Design the rail that carries the rear of a pod's seat on each side. Measure y rearward from the front post's back face, x outward from the pod's middle, z from the floor.

- The front post ends at y 0; the rear post's front face is at y 302. Both are steel.
- A steel seat bearer meets the rail's inner side, x 282, at y 189 to 239, z 607 to 632.
- The body's side panel lies at x 332. Its tapped stud points inward at y 259, z 619.5. It is 49.5 mm long, 7.1 mm thick, with an 8.5 mm flange, and its screw comes from inside.
- A drip tray hangs below at z 607, on M5 screws at x 307, y 84 and 209.

At worst the whole rider, 1,570 N, bears at y 214. 120 a year, the same for left and right.

The faces around it leave room for a 50 x 25 mm tube, 302 mm long, so the wall is what I can choose. With 1,570 N at y 214, the section through the nearby tray screw sees about 59 MPa at a wall of 1.5 mm. That is well inside S235, and a thicker wall would only add weight at the tail.

Such a wall is too thin to tap for M5, so two 7.1 mm holes in the underside take rivet nuts for the drip tray.

The side panel's stud passes right through the tube in 12.5 mm holes, which leave 2 mm round its flange. It stops 0.5 mm short of the inner face. Its screw and washer therefore clamp the tube while the stud keeps them from crushing it. These holes are drilled in a jig after welding. The tube is symmetrical about its middle, so one piece fits both sides.

The model, in FreeCAD:

```python
"""Seat rail, drawn on the left. Here y runs rearward from the pod's nose, so the front post's back face, the brief's y 0, is at y 851."""

import FreeCAD as App
import Part
from FreeCAD import Vector

LEFT = Vector(1, 0, 0)
DOWN = Vector(0, 0, -1)
HALF = 335
TAIL = 1235
TAIL_R = 82
SKIN = 3
PANEL = 2
BULKHEAD = 824
BAY_TOP = 605
CORNER_Y = TAIL - TAIL_R
WIDE = 50
TUBE = 25
TUBE_WALL = 2
TUBE_R = 3
THIN_WALL = 1.5  # of the tower's lightly loaded rails, and the arms' posts
RIVET_NUT_HOLE = {4: 6.1, 5: 7.1}
STUD_HOLE = 12.5
POST_X = HALF - SKIN - WIDE / 2
MID_Y = BULKHEAD + PANEL
SEAT_Z = BAY_TOP + PANEL + TUBE / 2
SEAT_UNDER = SEAT_Z - TUBE / 2
FLANK_FIXING = Vector(HALF, 1110, SEAT_Z)
DRIP_SCREWS = [Vector(POST_X, y, SEAT_UNDER) for y in (935, 1060)]


def bore(point, way, d, depth, start=-0.5):
    """A round hole under a point on a face that looks along way, from start down to depth."""
    return Part.makeCylinder(d / 2, depth - start, point - way * depth, way)


def tube_radius(wall):
    return TUBE_R + wall - TUBE_WALL


def rounded_bar(x, y0, y1, z, wide, high, radius):
    """A bar along y, centred on x and z, with its long edges rounded."""
    bar = Part.makeBox(wide, y1 - y0, high, Vector(x - wide / 2, y0, z - high / 2))
    return bar.makeFillet(radius, [e for e in bar.Edges if e.BoundBox.YLength > 1])


def long_tube(x, y0, y1, z, wide, high, wall=TUBE_WALL):
    outer = rounded_bar(x, y0, y1, z, wide, high, tube_radius(wall))
    inner = rounded_bar(x, y0, y1, z, wide - 2 * wall, high - 2 * wall, tube_radius(wall) - wall)
    return outer.cut(inner)


rail = long_tube(POST_X, MID_Y + TUBE, CORNER_Y, SEAT_Z, WIDE, TUBE, THIN_WALL)

# Through both walls, for the flank's stud, which keeps its screw from crushing the tube.
# It is drilled from one jig on the welded frame, and leaves 2.7 mm all round a stud's shank, 2 mm round its flange.
rail = rail.cut(bore(FLANK_FIXING, LEFT, STUD_HOLE, SKIN + WIDE + 1))

# Rivet nuts, as the wall is too thin to tap
for point in DRIP_SCREWS:
    rail = rail.cut(bore(point, DOWN, RIVET_NUT_HOLE[5], 6))

result = rail
Part.show(result)
```
